This part crowns the body of an eight-sided jewelry box: it ties the walls together, shows as a gold band and carries the lid's hinges.

Datum: the plan's centre, at the walls' top edges; x along the length, y to the rear, z up.

- The walls measure 252 x 184 mm outside and 228 x 160 mm inside. Lining panels go in past the rim later.
- The bands above and below are 260 x 192 mm, with 39 mm cut off each corner; match them.
- Mirrors on the walls end at z = −2.5.
- The lid's felt dots land at z = 8, x = ±75, y = −84.5.
- Two hinges are centred at x = ±54, with their axis at y = 94, z = 6.8. The lower leaves are 25 mm long, reach forward to y = 81.5 and have their undersides at z = 4.6. Their 2.5 mm screws, at x = ±46.5 and ±61.5, y = 86, go on into the wall.

Worst loads: with the open lid pushed back, 85 N down and 50 N forward at the hinges together; with a hand leaning on the shut lid, 100 N down at the hinges or on the dots. 3,000 a year.

Eight mitred strips would put eight filled joints in a painted band, so I rout the rim whole from MDF as a ring. It is 10 mm high: 8 mm above the walls, and a lip 2 mm deep round the outside of them. The lip is 3.7 mm thick, which leaves 0.3 mm of room for glue and sawing error, and it ends 0.5 mm above the mirrors. The opening is flush with the walls inside, so the lining can pass.

The cutter leaves 2 mm radii in the inside corners. At 135 degrees these take up less than 0.2 mm, so the walls' sharp corners still fit.

Each hinge recess is 3.4 mm deep and 25.6 mm long, and runs right across the band, open at both faces. That leaves 4.6 mm of board between leaf and wall, pierced by 1.8 mm pilots. A 0.5 mm chamfer breaks the outer edges for paint. The ring needs two set-ups, with the recesses cut from above and the rebate from below.

The model, in CadQuery:

```python
"""Rim. Flush with the walls inside, so that the lining goes in past it.

Here z = 0 is the lip's lower edge, 2 mm below the walls' top edges.
"""

from math import radians, tan
import cadquery as cq

LENGTH = 260
WIDTH = 192
CORNER = 39                 # cut off each corner at 45 degrees
MITRE = 22.5
BAND = 10                   # height of the three gold bands
EDGE_BREAK = 0.5
PARTING_Z = 72              # top of the rim, from the box's underside
INSIDE_R = 2                # the router leaves round inside corners
WALL = 12
WALL_INSET = 4              # the bands stand just proud of the glass
FIT = 0.3                   # room a side in rebates and hinge recesses
HOUSING = 2                 # the walls stand this deep in rim, lid frame and lid panel
FELT = 1
HINGE_X, HINGE_LENGTH = 54, 25
LEAF = 2
LEAF_GAP = 0.2
SCREW_PITCH = 15
PILOT_D = 1.8
LONG_FACE = LENGTH - 2 * CORNER
END_FACE = WIDTH - 2 * CORNER
INSIDE = WALL_INSET + WALL
LIP = WALL_INSET - FIT
LID_Z = PARTING_Z + FELT
AXIS_Z = LID_Z - LEAF - LEAF_GAP
RIM_RECESS, RECESS_LENGTH = PARTING_Z - AXIS_Z + LEAF_GAP + LEAF, HINGE_LENGTH + 2 * FIT
SCREW_Y = WIDTH / 2 - WALL_INSET - WALL / 2
HINGE_XS = [-HINGE_X, HINGE_X]
SCREW_XS = [x + side * SCREW_PITCH / 2 for x in HINGE_XS for side in (-1, 1)]


def face_length(face, inset):
    return face - 2 * inset * tan(radians(MITRE))


def outline(inset):
    """Corners of the plan at an inset, anticlockwise from the front face's right end."""
    x, y = LENGTH / 2 - inset, WIDTH / 2 - inset
    a, b = face_length(LONG_FACE, inset) / 2, face_length(END_FACE, inset) / 2
    return [(a, -y), (x, -b), (x, b), (a, y), (-a, y), (-x, b), (-x, -b), (-a, -y)]


def octagon(inset, height, radius=0):
    plan = cq.Workplane("XY").polyline(outline(inset)).close().extrude(height)
    if radius:
        plan = plan.edges("|Z").fillet(radius)
    return plan


def ring(width, rebate):
    """A gold band whose lip goes round the top of the walls."""
    return (
        octagon(0, BAND)
        .faces("|Z").edges().chamfer(EDGE_BREAK)
        .cut(octagon(width, BAND, INSIDE_R))
        .cut(octagon(LIP, rebate, INSIDE_R))
    )


# hinge recesses
recesses = (
    cq.Workplane("XY", origin=(0, 0, BAND))
    .pushPoints([(x, (WIDTH - INSIDE) / 2) for x in HINGE_XS])
    .rect(RECESS_LENGTH, INSIDE)
    .extrude(-RIM_RECESS)
)
pilots = (
    cq.Workplane("XY")
    .pushPoints([(x, SCREW_Y) for x in SCREW_XS])
    .circle(PILOT_D / 2)
    .extrude(BAND)
)
rim = ring(INSIDE, HOUSING).cut(recesses).cut(pilots)

result = rim
```
